- Closes the rear of a network jack after its circuit board has slid in, and holds the cable.
- Datum: y 0 at the board's rear end, jack toward -y; z from the underside of the jack's nose; x centre (mm).
- Tray: 18.2 wide, underside z -0.5. In its middle, over the last 6.3, a channel 8.6 wide has its floor at z 0.6. Board underside: z 1.8.
- Barb under the tray: 3 wide, crest z -1.15, catching face at y -6.6, ramp toward the rear.
- Panel latch: heel ends at y -8.7; hook's lowest point z -4.4.
- Two terminal blocks: mortises x ±3.1 to ±4.9, z 8.3 to 10.0, from y -0.1 to -1.2.
- Cable: jacket 5.5 to 6.6, centre near z 6.4, laid in from above.
- Loads: 20 N backward from the board; a punch tool's 130 N downward on terminals at x ±6.1, with the jack standing on a bench.
- Jacks sit at 18.75 pitch. V-0, -10 to 60 °C. 2,000,000 a year.

It has to go on in one push and then resist a backward load, so I use a snap that is pulled in line. A tongue 6.8 mm wide and 1.15 mm thick runs under the tray, and the barb drops into its eye. Passing the crest bends it by 0.6 mm: 1.5 x 1.15 x 0.6 / 6.75² = 2.3% strain, once, which moulded PC-ABS V0 bears.

A rail 6 mm long fills the space between tray floor and board, so it guides the cap and backs the board under the punch tool. Soles grip the tray from below. Their feet reach down to z -4.4, level with the hook, and out to x ±6.9, beyond the terminals, so the jack doesn't tip when struck.

The 1.4 mm wall has a 6.4 mm cable seat under a 5.2 mm throat; the jacket is squeezed through and stays down. Two tenons enter the blocks. A blade through the wall forms the eye, so the tool needs no slide from below for it.

The part in FreeCAD (millimetres):

```python
"""Rear cap. The inner face of its wall lies on y = 0."""

import math

import FreeCAD as App
import Part
from FreeCAD import Vector

WIDTH, PLAY, EDGE_R, DRAFT = 18.2, 0.1, 0.3, 0.5
NOSE_ROUND = 0.5
TRAY_END, TRAY_UNDER, TRAY_TOP = 27.7, -0.5, 1.8
CHANNEL_W = 8.6
RAIL_SEAT = 0.6
BARB_Y = 21.1
BARB_W = 3
HOOK_Z = -4.4
CAP_T, CAP_TOP, HEAD_W, HEAD_H = 1.4, 9.9, 18.6, 2.5
SOLE_L, SOLE_UNDER, FOOT_X, FOOT_L, FOOT_T = 6.7, -2.6, 6.9, 4.9, 1.8
TONGUE_W, TONGUE_L, TONGUE_T, RAIL_L = 6.8, 8.4, 1.15, 6
CABLE_D, CABLE_Z, THROAT_W = 6.4, 6.4, 5.2  # a jacket of 5.5 to 6.6 is pressed through the throat and stays down
SOLE_TOP, RAIL_UNDER = TRAY_UNDER - PLAY / 2, RAIL_SEAT + PLAY / 2  # the tray's floor slides between them
EYE_Y = BARB_Y - 1.5 * PLAY - TRAY_END
BLOCK_W = 6
MORTISE_L = 1.1
MORTISE_Z = 5.3
MORTISE_TOP = 7
TENON_W = 1.2
CABLE_ROOM = WIDTH - 2 * BLOCK_W
BOARD_T = 1.2
BOARD_TOP = TRAY_TOP + BOARD_T


def bar(width, z0, z1, y0, y1, x=0):
    """A drafted bar along y: full size at y0, narrowing toward y1."""
    d = (y0 - y1) * math.tan(math.radians(DRAFT))
    x0, x1 = x - width / 2, x + width / 2
    return Part.makeWedge(x0 + d, y1, z0 + d, z0, x0, x1 - d, y0, z1 - d, z1, x1)


def tenons():
    """They enter the mortises in the blocks' ends and hold the blocks down"""
    return [bar(TENON_W, BOARD_TOP + MORTISE_Z + 2 * PLAY, BOARD_TOP + MORTISE_TOP - 2 * PLAY, 0, -MORTISE_L,
                side * ((CABLE_ROOM + TENON_W) / 2 + 2 * PLAY)) for side in (-1, 1)]


def eye_core():
    """Through the cap's wall and along its tongue: the slot that takes the tray's barb."""
    return bar(BARB_W + 4 * PLAY, SOLE_TOP - TONGUE_T - PLAY, SOLE_TOP + PLAY, CAP_T, EYE_Y)


# Wall with a wider head
plates = [
    Part.makeBox(width, CAP_T, z1 - z0, Vector(-width / 2, 0, z0))
    for width, z0, z1 in ((2 * FOOT_X, HOOK_Z, SOLE_UNDER), (WIDTH, SOLE_UNDER, CAP_TOP), (HEAD_W, CAP_TOP - HEAD_H, CAP_TOP))
]
cap = plates[0].multiFuse(plates[1:])
# seat and throat for the cable
cap = cap.cut(Part.makeCylinder(CABLE_D / 2, CAP_T, Vector(0, 0, CABLE_Z), Vector(0, 1, 0)))
cap = cap.cut(Part.makeBox(THROAT_W, CAP_T, CAP_TOP, Vector(-THROAT_W / 2, 0, CABLE_Z))).removeSplitter()
top_edges = [
    e for e in cap.Edges
    if all(abs(v.Z - CAP_TOP) < 1e-5 for v in e.Vertexes)
    and abs(e.Vertexes[0].X - e.Vertexes[-1].X) < 1e-5
]
cap = cap.makeFillet(EDGE_R, top_edges)

# Soles under the tray, on feet that stand level with the latch's hook and outside the rows of terminals
parts = []
inner = FOOT_X - FOOT_T
for side in (-1, 1):
    for outer, z0, z1, length in ((WIDTH / 2, SOLE_UNDER, SOLE_TOP, SOLE_L), (FOOT_X, HOOK_Z, SOLE_UNDER + PLAY, FOOT_L)):
        block = bar(outer - inner, z0, z1, 0, -length, side * (outer + inner) / 2)
        end = min(block.Faces, key=lambda f: f.CenterOfMass.y)
        nose = max(end.Edges, key=lambda e: side * e.CenterOfMass.x)
        parts.append(block.makeFillet(NOSE_ROUND, [nose]))
parts += tenons()

# Rail between the tray's floor and the board: it guides the cap and takes the punch tool's blow
rail_x = (CHANNEL_W - 3 * PLAY) / 2 - EDGE_R
rail_z0, rail_z1 = RAIL_UNDER + EDGE_R, TRAY_TOP - EDGE_R
core = Part.makePolygon([
    Vector(-rail_x, 0, rail_z0),
    Vector(rail_x, 0, rail_z0),
    Vector(rail_x, 0, rail_z1),
    Vector(-rail_x, 0, rail_z1),
    Vector(-rail_x, 0, rail_z0),
])
root = core.makeOffset2D(EDGE_R)
tip = core.translated(Vector(0, -RAIL_L, 0)).makeOffset2D(EDGE_R - RAIL_L * math.tan(math.radians(DRAFT)))
parts.append(Part.makeLoft([root, tip], True, True))

# Snap tongue; the barb pulls on its eye in line with it, so that a pull doesn't bend it free
parts.append(bar(TONGUE_W, SOLE_TOP - TONGUE_T, SOLE_TOP, 0, -TONGUE_L))
cap = cap.multiFuse(parts)
cap = cap.cut(eye_core()).removeSplitter()

result = cap
Part.show(result)
```
